The moving end of a cable chain has to hang beside a robot's vertical mast and travel with it. The chain's end bracket is 45 mm wide and 30 long, with two M3 screws from below, 14 mm apart in the direction of travel. Measured from the mast's flat back and the midpoint of its two M4 threads, which are 35 mm apart, the bracket's centre is 75 mm to the rear and 29.5 mm to the side, and its top face is 12.5 mm below the threads. A belt pulley 22 mm across turns 35 mm to the rear and 56.5 mm to the side, and a round brake of 58 mm stands 10 mm in front of the mast's back at the same side distance; both must stay clear. Chain and cables load the arm with about 10 N. The yearly need is 40.

Ten newtons on a short arm call for a folded strip, not a milled bracket. I use 2 mm stainless, laser-cut with a single bend, which needs no coating.

The upright flange is 24 mm high and 53 wide and takes the two M4 screws. The fold is the weak place: 10 N × 73 mm = 0.73 N m on 53 × 2² / 6 = 35 mm³ gives 21 N/mm², and the end sinks about 0.2 mm.

From the flange the sheet runs rearward beside the pulley and only then widens sideways to the chain, so its inner edge forms a step round the pulley. The outer edge runs at a slant, which keeps width near the fold where the bending is. The end is as large as the chain's bracket, 45 x 30 mm. Two holes there take M3 clinch nuts, because 2 mm of sheet is too thin for a good thread. They must be the hardened stainless kind made for stainless sheet; ordinary steel ones are too soft to press into it.

The part in OpenSCAD (millimetres):

```openscad
/* Chain arm. Reaches from the mast past the Z motor's pulley; the moving end of the Y chain hangs under it.
x runs to the rear, y to the side and z up. The mast's back lies on x = 90, the middle of its two threads at y = -34.5 and z = 12.5; the top face of the chain's bracket lies on z = 0 */

$fn = 96;
eps = 0.01;

GUIDE_H = 28;
X_BEAM_Z = 1858;
END_T = 12;
END_Z = X_BEAM_Z - GUIDE_H - END_T;
TROUGH_X = 165;
GUARD_T = 1;
CHAIN_T = 2;
SLIDE_X = [40, 50];
MAST_X = [SLIDE_X[1] + GUIDE_H, SLIDE_X[1] + GUIDE_H + 12];
MAST_Y = [-61, -8];
MAST_BOLTS = [-52, -17];
Y_CHAIN = [38, 60];  // inside width and bend radius
CHAIN_H = 12.5;
CHAIN_CHEEK = 3.5;
CHAIN_END_L = 30;
CHAIN_SCREWS = [-7, 7];
CHAIN_W = Y_CHAIN[0] + 2 * CHAIN_CHEEK;
CHAIN_R = Y_CHAIN[1];
Y_CHAIN_END = -5;
Y_RUN = [for (k = [0, 2]) END_Z + END_T + GUARD_T + CHAIN_H / 2 + k * CHAIN_R];
CHAIN_ARM_Z = Y_RUN[1] + CHAIN_H / 2;
CHAIN_ARM_H = 24;
CHAIN_ARM_SCREW_Z = 1976;
M4_CLEARANCE = 4.5;
M3_CLINCH = 4.2;  // hole in the sheet
CORNER_R = 3;

left = TROUGH_X - CHAIN_W / 2;
right = TROUGH_X + CHAIN_W / 2;
near = Y_CHAIN_END - CHAIN_END_L / 2;
far = Y_CHAIN_END + CHAIN_END_L / 2;
fold = MAST_X[1] + 2 * CHAIN_T;
mast_w = MAST_Y[1] - MAST_Y[0];


// Rounds the outer and the inner corners of an outline.
module rounded(r) {
    offset(r = r) offset(delta = -r)
        offset(r = -r) offset(delta = r)
            children();
}


module plate() {
    linear_extrude(CHAIN_T) {
        rounded(CORNER_R)
            polygon([
                [fold, MAST_Y[0]], [fold + 10, MAST_Y[0]],
                [right, near], [right, far], [left, far],
                [left, MAST_Y[1]], [fold, MAST_Y[1]]
            ]);
        // the corners at the fold stay square
        translate([fold, MAST_Y[0]])
            square([2 * CORNER_R, mast_w]);
    }
}


// Section of a right-angle fold with an inside radius of t. It stands height above the outer face.
module flange_section(height, t) {
    intersection() {
        translate([0, 2 * t])
            difference() {
                circle(2 * t);
                circle(t);
            }
        square(2 * t);
    }
    translate([t, 2 * t])
        square([t, height - 2 * t]);
    // laps into the plate
    translate([-eps, 0])
        square([eps, t]);
}


difference() {
    union() {
        plate();
        translate([fold, MAST_Y[0], 0])
            rotate([90, 0, 180])
                linear_extrude(mast_w)
                    flange_section(CHAIN_ARM_H, CHAIN_T);
    }

    // Clearance holes for the screws into the mast
    for (y = MAST_BOLTS)
        translate([MAST_X[1] - eps, y, CHAIN_ARM_SCREW_Z - CHAIN_ARM_Z])
            rotate([0, 90, 0])
                cylinder(d = M4_CLEARANCE, h = CHAIN_T + 2 * eps);

    // For self-clinching nuts: sheet is too thin for a thread of its own.
    for (k = CHAIN_SCREWS)
        translate([TROUGH_X, Y_CHAIN_END + k, -eps])
            cylinder(d = M3_CLINCH, h = CHAIN_T + 2 * eps);
}
```
